Cells pass one by one through this flow channel while lasers light them. Datum: the floor of the lower seat, on the stream's axis; z up.
- Lower seat 6.05 mm square, 1 mm deep. Upper seat the same size, 1.2 mm deep, its floor at z = 14.2. Each has an O-ring of 2.5 x 1 mm in its floor.
- Fluid rises from a round 2.5 mm bore; a capillary ends on the axis at z = -0.5.
- Beams cross at z = 7. Light enters on one side and leaves on the opposite one and at right angles.
- Wavelengths from 405 nm.
- Speed between 1 and 1.5 m/s at 2.8 mL/min.
- 3 bar; water, saline, diluted bleach.
- 400 a year.

At 2.8 mL/min, 46.7 mm³ pass each second. A channel 0.2 mm square would give a mean of 46.7 / 0.04 = 1170 mm/s, or 1.2 m/s. But the flow is laminar, and on the axis of a square channel, where the cells ride, it runs at 2.1 times the mean: 2.45 m/s, which is 0.95 m/s over the range. So the channel is 0.28 mm square: the mean is 46.7 / 0.0784 = 596 mm/s, and the cells pass at 1.25 m/s. A square channel also shows the light flat walls, which a round one would not.

Quartz passes 405 nm with little glow of its own and stands bleach. The piece is cut from drawn square section, which already has the fine channel. Its four sides and both ends are then lapped and polished, the sides as windows and the ends as faces for the O-rings.

Outside it is 6 mm square, with 0.05 mm of play in the seats. The length is 14 mm: it stands on the lower floor and leaves 0.2 mm at the upper one, so the seats can't crush it. The middle is then at z = 7, in the beams, with 12 mm of window free.

A diamond tool sinks a 90° cone in the lower end, 2.5 mm wide to match the bore, so that the stream narrows without a step.

CAD program (build123d, mm):

```python
"""Cuvette. The origin is its middle, 7 mm above the lower seat's floor."""

from build123d import *

BASE = (Align.CENTER, Align.CENTER, Align.MIN)
CUT = Mode.SUBTRACT
CUVETTE_W = 6
CUVETTE_L = 14
CHANNEL = 0.28  # on its axis the cells pass at 2.1 times the mean speed
SHEATH_BORE = 2.5

with BuildPart() as cuvette:
    Box(CUVETTE_W, CUVETTE_W, CUVETTE_L)
    Box(CHANNEL, CHANNEL, CUVETTE_L, mode=CUT)
    with Locations((0, 0, -CUVETTE_L / 2)):
        Cone(SHEATH_BORE / 2, 0, SHEATH_BORE / 2, align=BASE, mode=CUT)  # the stream narrows here

result = cuvette.part
```
